- Tube on which half of a table-tennis net is wound, 860 mm long and 0.5 mm thick. The other half has its own.
- End pieces: their flanges stand 147 mm apart and hold the tube's ends. They must turn with it and are pushed in by hand.
- Net: 144 mm wide, with a sewn sleeve that slides over the tube.
- The wound net must stay inside flanges of 34.8 mm, with room for a loose wind.
- Inside runs a torsion spring, up to 17.3 mm across when slack. It must not rub.
- Loads: 72 N mm of torque; a tug of 100 N across the tube, through the net.
- 400,000 a year, for a cheap product.

The tube has the same section from end to end, so it is extruded in PVC and sawn to 147 mm.

Its size lies between the spring and the roll. A 19.2 mm bore leaves about 1 mm round the slack spring. With a 1.4 mm wall the outside is 22 mm, and the net winds to 32.8 mm, 1 mm inside the flanges all round.

Three grooves in the bore, 3 mm wide and 0.6 mm deep, key the end pieces. They cost nothing in an extrusion and need no glue or pins.

Taken at mid-length, the 100 N tug gives 100 x 147 / 4 = 3,700 N mm, or about 9 MPa with the grooves allowed for. PVC carries that easily.

CAD program (CadQuery, mm):

```python
"""Roller."""

import cadquery as cq

TUBE_D = 22
TUBE_WALL = 1.4
TUBE_L = 147
KEYS, KEY_W, KEY_H = 3, 3, 0.6  # grooves in the smooth bore


def tube_bore(play=0.0):
    """The roller's inside, with the grooves that key its end pieces."""
    r = TUBE_D / 2 - TUBE_WALL - play
    keys = (
        cq.Workplane("XY")
        .polarArray(r, 0, 360, KEYS)
        .rect(2 * KEY_H, KEY_W - 2 * play)
        .extrude(TUBE_L)
        .edges("|Z")
        .fillet(0.2)
    )
    return cq.Workplane("XY").circle(r).extrude(TUBE_L).union(keys)


roller = cq.Workplane("XY").circle(TUBE_D / 2).extrude(TUBE_L).cut(tube_bore())

result = roller
```
